A servo's pinion drives a gear beside it, and the tooth force, up to 200 N, must not reach the servo's output. Design the bracket that holds the pinion's free end through a 17 x 23 x 4 mm ball bearing.

The datum is the face of the aluminium block behind the pinion. The bearing lies 5.5 to 9.5 mm from that face, inside the pinion, whose end is at 10.5 mm. The pinion is 44 mm across. Its neighbour, 40 mm across, has its axis 40 mm away. The bearing's outer ring turns; the inner one stands still, and its shoulder is 19.1 mm across.

The block offers two seats, 5 mm across and 2.2 deep with M3 threads below, 56 mm apart on a line through the pinion's axis, at 42° to the line of the two axes. A guard wall stands at 21.8 mm. The frame's plates lie 23 mm to either side of the plane through the two axes. Sixty a year; the gears run greased.

This is a bridge over the pinion: a 4 mm bar on two feet, with a stub in the middle that reaches back into the bearing. Milling it from 6061 puts stub, feet and spigots in one set-up, so the stub's place relative to the seats comes from the machine.

The feet are 7.5 mm round and 15.5 mm high. At 28 mm from the axis they clear the pinion by 2.25 mm and the frame's plates by 0.5 mm, and the bar clears the pinion's end by 1 mm. Spigots of 4.96 mm enter the seats and locate the bridge; M3 screws through the feet only clamp.

The stub is 16.98 mm for the inner ring, which is bonded on. Its 18.6 mm shoulder stays within that ring's 19.1 mm, so it can't rub on the turning part. A 12 mm bore runs through the middle.

Each foot takes about 100 N. The feet bend most when the force runs along the bar, which is too thin to hold their tops upright: 100 N at the bar's middle, 13.5 mm up, on a section of 40 mm³ is 34 MPa. A force across the bar loads the bar more: 100 N at 16 mm on 37.5 mm³ is 43 MPa, and the 6 mm from bar to bearing adds a twist of 600 N mm, 21 MPa in shear; together 56 MPa. 6061-T6 yields at about 240 MPa.

The part in CadQuery (millimetres):

```python
"""Pinion yoke."""

import cadquery as cq

EDGE = 0.3
M3_CLOSE = 3.1
PINION_BEARING = (17, 23, 4)
BOND_GAP = 0.02
INNER_BLOCK_Y = 40
YOKE_Y = 24.5
YOKE_T = 4
YOKE_W = 7.5
YOKE_SPAN = 56
YOKE_SPIGOT = (5, 2)
YOKE_HUB = 18.6
YOKE_BORE = 12
STUB_Y = 30.5


def turned(profile):
    """A turned piece about Z from (radius, z) corners."""
    return cq.Workplane("XZ").polyline(profile).close().revolve(360, (0, 0), (0, 1))


YOKE_H, STUB_Z, STUB_D, FOOT_SPIGOT = INNER_BLOCK_Y - YOKE_Y, STUB_Y - YOKE_Y, PINION_BEARING[0] - BOND_GAP, YOKE_SPIGOT[0] - 0.04


def make_pinion_yoke():
    """Bridges the pinion on two spigoted feet, and holds its bearing on a stub.

    z = 0 is the bar's outer face, and z runs toward the block, whose face is at YOKE_H.
    INNER_BLOCK_Y, YOKE_Y and STUB_Y are measured from the airframe's middle.
    """
    stub, spigot = STUB_D / 2, FOOT_SPIGOT / 2
    yoke = (
        cq.Workplane("XY")
        .slot2D(YOKE_SPAN + YOKE_W, YOKE_W)
        .extrude(YOKE_T)
        .union(cq.Workplane("XY").circle(YOKE_HUB / 2).extrude(YOKE_T))
        .edges("|Z")
        .edges(cq.selectors.BoxSelector((-YOKE_HUB, -YOKE_HUB, 0), (YOKE_HUB, YOKE_HUB, YOKE_T)))
        .fillet(6)
    )
    top = STUB_Z + PINION_BEARING[2]
    hub = turned([(0, 0), (YOKE_HUB / 2, 0), (YOKE_HUB / 2, STUB_Z), (stub, STUB_Z), (stub, top - EDGE), (stub - EDGE, top), (0, top)])
    top = YOKE_H + YOKE_SPIGOT[1]
    foot = turned([(0, 0), (YOKE_W / 2, 0), (YOKE_W / 2, YOKE_H), (spigot, YOKE_H), (spigot, top - EDGE), (spigot - EDGE, top), (0, top)])
    return (
        yoke.union(hub)
        .union(foot.translate((YOKE_SPAN / 2, 0, 0)))
        .union(foot.translate((-YOKE_SPAN / 2, 0, 0)))
        .faces("<Z")
        .workplane(origin=(0, 0, 0))
        .pushPoints([(YOKE_SPAN / 2, 0), (-YOKE_SPAN / 2, 0)])
        .hole(M3_CLOSE)
        .faces("<Z")
        .workplane(origin=(0, 0, 0))
        .hole(YOKE_BORE)
    )


result = make_pinion_yoke()
```
